A small DC motor drives a robot's gearbox through this gear, the first and fastest of the train. Distances are along the motor's shaft from the can's front face.

- Shaft: 2 mm in diameter, knurled from 4.5 to 8.5 mm, ending at 9 mm. The part must not stand past the end.
- Housing wall in front of the can: up to 1.5 mm.
- Driven gear: a crown wheel of 34 face teeth, module 0.5. Its teeth lie between 6.2 and 7.3 mm; their tops are 1.7 mm from the shaft's axis and the floor between them 2.7 mm.
- Reduction: 4.25:1.
- 12,300 rpm; 1.5 mN·m at most, in both directions.
- It must stay on without glue or a screw.
- 4,000 a year.

With 34 teeth on the crown wheel, 4.25:1 means 8 teeth here. I mould the pinion in acetal, which runs quietly at this speed and gives enough for a press fit.

The bore is 1.98 mm on a 2 mm shaft, a strain of 1 %. The knurl bites in and carries the torque. The wall under the tooth gaps is only 0.56 mm, so a plain collar, 4 mm in diameter and 1.2 mm long, backs the teeth and gives the bore a full ring. A 60 degree countersink at the collar leads the shaft in.

The tip radius is 2.55 mm and the root radius 1.55 mm, each 0.15 mm clear of the crown wheel. A profile shift of +0.3 thickens the teeth, which eight plain ones would lose to undercut. Pressed flush with the shaft's end, the teeth run from 5.2 to 9 mm and cover the crown's with at least 1 mm to spare on each side.

The model, in OpenSCAD:

```openscad
// Pinion. z = 0 is where the collar meets the teeth, 5.2 mm from the can's front face; +z points away from the motor.

$fn = 96;

PINION_PRESS = 0.02;
MODULE = 0.5;
PINION_TEETH = 8;
TOOTH = [0.3, 1.55, 2.55];  // profile shift, root radius, tip radius
THINNING = 0.03;
PINION_L = 5;
PINION_COLLAR = 1.2;
MOTOR_SHAFT = 2;
FLANK_STEPS = 8;
eps = 0.01;

function polar(radius, angle) = radius * [cos(angle), sin(angle)];

function involute(angle) = tan(angle) * 180 / PI - angle;

// Half the angle that a 20 degree involute tooth takes up at this radius.
function half_tooth(teeth, radius) =
    let (
        pressure = 20,
        pitch_r = MODULE * teeth / 2,
        shift = TOOTH[0],
        thick = MODULE * (PI / 2 + 2 * shift * tan(pressure)) - THINNING
    )
    thick / (2 * pitch_r) * 180 / PI + involute(pressure)
        - involute(acos(min(1, pitch_r * cos(pressure) / radius)));

// Points along the arc from a through b to c, for arcs of less than half a turn.
function arc(a, b, c) =
    let (
        u = b - a,
        v = c - a,
        centre = a + [v.y * (u * u) - u.y * (v * v), u.x * (v * v) - v.x * (u * u)]
            / (2 * (u.x * v.y - u.y * v.x)),
        p = a - centre,
        q = c - centre,
        start = atan2(p.y, p.x),
        sweep = atan2(p.x * q.y - p.y * q.x, p * q)
    )
    [for (i = [0 : FLANK_STEPS]) centre + polar(norm(p), start + sweep * i / FLANK_STEPS)];

// A spur gear with a tooth on +x.
module gear_outline(teeth) {
    root = TOOTH[1];
    tip = TOOTH[2];
    foot = max(root, MODULE * teeth / 2 * cos(20));
    middle = (foot + tip) / 2;
    flank = [for (r = [foot, middle, tip]) half_tooth(teeth, r)];
    step = 360 / teeth;
    heel = asin(foot * sin(flank[0]) / root);  // a tooth keeps its full thickness down to the root

    polygon([
        for (k = [0 : teeth - 1])
            let (mid = k * step)
            each concat(
                [polar(root, mid - heel)],
                arc(polar(foot, mid - flank[0]), polar(middle, mid - flank[1]), polar(tip, mid - flank[2])),
                arc(polar(tip, mid + flank[2]), polar(middle, mid + flank[1]), polar(foot, mid + flank[0])),
                [polar(root, mid + heel)]
            )
    ]);
}

module countersunk_bore() {
    sink_r = MOTOR_SHAFT / 2 + 0.2;
    translate([0, 0, -PINION_COLLAR - eps]) {
        cylinder(h = PINION_L + 2 * eps, r = (MOTOR_SHAFT - PINION_PRESS) / 2);
        cylinder(h = sink_r / tan(30) + eps, r1 = sink_r + eps * tan(30), r2 = 0);
    }
}

difference() {
    union() {
        linear_extrude(PINION_L - PINION_COLLAR) gear_outline(PINION_TEETH);
        translate([0, 0, -PINION_COLLAR]) cylinder(h = PINION_COLLAR, r = 2);
    }
    countersunk_bore();
}
```
